In a dicing saw's wet case a partition, 200 a year, keeps cutting spray out of the loading room while the chuck, 296 mm across and centred on Y 222, passes beneath. With Y from the machine's front and Z from the floor, it meets a rear wall at Y 415.5 and a roof at Z 1206.5, clears a cover track (to Y 44, top Z 926), the ledge that carries it (to Y 46, top Z 920) and a sliding cover whose inside runs from Y 107, Z 1210 to Y 33, Z 1067 and then straight down, and supports a sloping ceiling on its left and a 6.35 mm rinse pipe on its right, at Z 924 from Y 52 to 401, then downward. A separate skirt on its left face covers Y 50 to 402 and Z 918 to 1025, on M3 screws at Y 145 and 305, Z 1015; behind the rear wall, 2 mm beside the joint, lies a gasket squeezed by only 0.2 mm.

A single sheet of 304, 1.52 thick, divides the rooms. It is laser-cut, folded and passivated after welding.

The passage runs from Y 66 to 395 and leaves the chuck 8 in front and 25 behind. Its top is at Z 1005, so the skirt laps it by 20. The legs left beside it reach down to Z 918 in front and 898 behind, where they back the rinse pipe at both ends.

Front and slope follow the cover at a distance of 3.5 along its flats. These edges are fixed to nothing, so each has a lip of 9 to stiffen it, turned away from the skirt's side.

A full weld at the back would pull the rear wall out of flat beside its gasket. The edge therefore touches the wall only at its two ends and on three lands of 8, with slits 1 wide between them. Slits of that width can be rinsed, while a tight unwelded joint would hold slurry.

The model, in CadQuery:

```python
"""Partition. Parts the cutting room from the loading room; the chuck passes under its skirt."""

import math
import cadquery as cq

RIGHT = cq.Vector(1, 0, 0)
SHEET = 1.52
WALL_Y = 417
WALL_FACE = WALL_Y - SHEET
ROOF_Z = 1208
LEDGE_W = 46
COVER_Y = 22
KNEE_Z = 1070
BROW_Y = 100
COVER_TOP = 1221
TRACK_TOP = 926
PARTITION_X = 20
PASS_YS = (66, 395)
PASS_TOP = 1005
SKIRT_ZS = (918, 1025)
PARTITION_FOOT = 898
LIP = 9
STITCH_ZS, STITCH_L, STITCH_GAP = range(935, 1176, 60), 8, 1  # the partition meets the rear wall on short welded lands, with an open seam between them
CLINCH_NUT_HOLE = 4.2
SKIRT_SCREW_YS = (145, 305)


def flange(body, a, b, up, depth, t, setback=(0, 0)):
    """Folds the edge a to b of a sheet's outer face toward up; the sheet lies to the left, seen from up."""
    a, b = cq.Vector(*a), cq.Vector(*b)
    along, length = (b - a).normalized(), (b - a).Length
    plane = cq.Plane(origin=a, xDir=up.cross(along), normal=along)
    strip = cq.Workplane(plane).rect(2 * t, t, centered=False).extrude(length)
    fold = (
        cq.Workplane(plane)
        .workplane(offset=setback[0])
        .moveTo(0, depth)
        .lineTo(0, 2 * t)
        .tangentArcPoint((2 * t, 0), relative=False)
        .lineTo(3 * t, 0)
        .lineTo(3 * t, t)
        .lineTo(2 * t, t)
        .tangentArcPoint((t, 2 * t), relative=False)
        .lineTo(t, depth)
        .close()
        .extrude(length - sum(setback))
    )
    return body.cut(strip).union(fold)


# The covers' sloped section, moved inward
inset = COVER_TOP - ROOF_Z + SHEET
slope = math.atan2(COVER_TOP - KNEE_Z, BROW_Y - COVER_Y)
back = (WALL_FACE, COVER_TOP - inset)
brow = (BROW_Y + inset * math.tan(slope / 2), COVER_TOP - inset)
knee = (COVER_Y + inset, KNEE_Z - inset * math.tan((math.pi / 2 - slope) / 2))
foot = (knee[0], TRACK_TOP + 2)

(front, rear), ledge = PASS_YS, LEDGE_W + 2
lower_edge = [(ledge, foot[1]), (ledge, SKIRT_ZS[0]), (front, SKIRT_ZS[0]), (front, PASS_TOP), (rear, PASS_TOP), (rear, PARTITION_FOOT), (WALL_FACE, PARTITION_FOOT)]

sheet_plane = cq.Workplane("YZ", origin=(PARTITION_X, 0, 0))
partition = (
    sheet_plane
    .polyline([back, brow, knee, foot, *lower_edge])
    .close()
    .extrude(SHEET)
    .edges("|X and >Z and >Y")
    .fillet(2)
    .edges("|X")
    .filter(lambda e: abs(e.Center().z - PASS_TOP) < 0.01)
    .fillet(5)
)

partition = flange(partition, (PARTITION_X, *brow), (PARTITION_X, *knee), RIGHT, LIP, SHEET, (3, 1.5))
partition = flange(partition, (PARTITION_X, *knee), (PARTITION_X, *foot), RIGHT, LIP, SHEET, (1.5, 0))

seams = (
    cq.Workplane("YZ", origin=(PARTITION_X, 0, 0))
    .pushPoints([(WALL_FACE, (lower + upper) / 2) for lower, upper in zip(STITCH_ZS, STITCH_ZS[1:])])
    .rect(2 * STITCH_GAP, STITCH_ZS.step - STITCH_L)
    .extrude(SHEET)
)
nut_holes = (
    cq.Workplane("YZ", origin=(PARTITION_X, 0, 0))
    .pushPoints([(y, (PASS_TOP + SKIRT_ZS[1]) / 2) for y in SKIRT_SCREW_YS])
    .circle(CLINCH_NUT_HOLE / 2)
    .extrude(SHEET)
)

result = partition.cut(seams).cut(nut_holes)
```
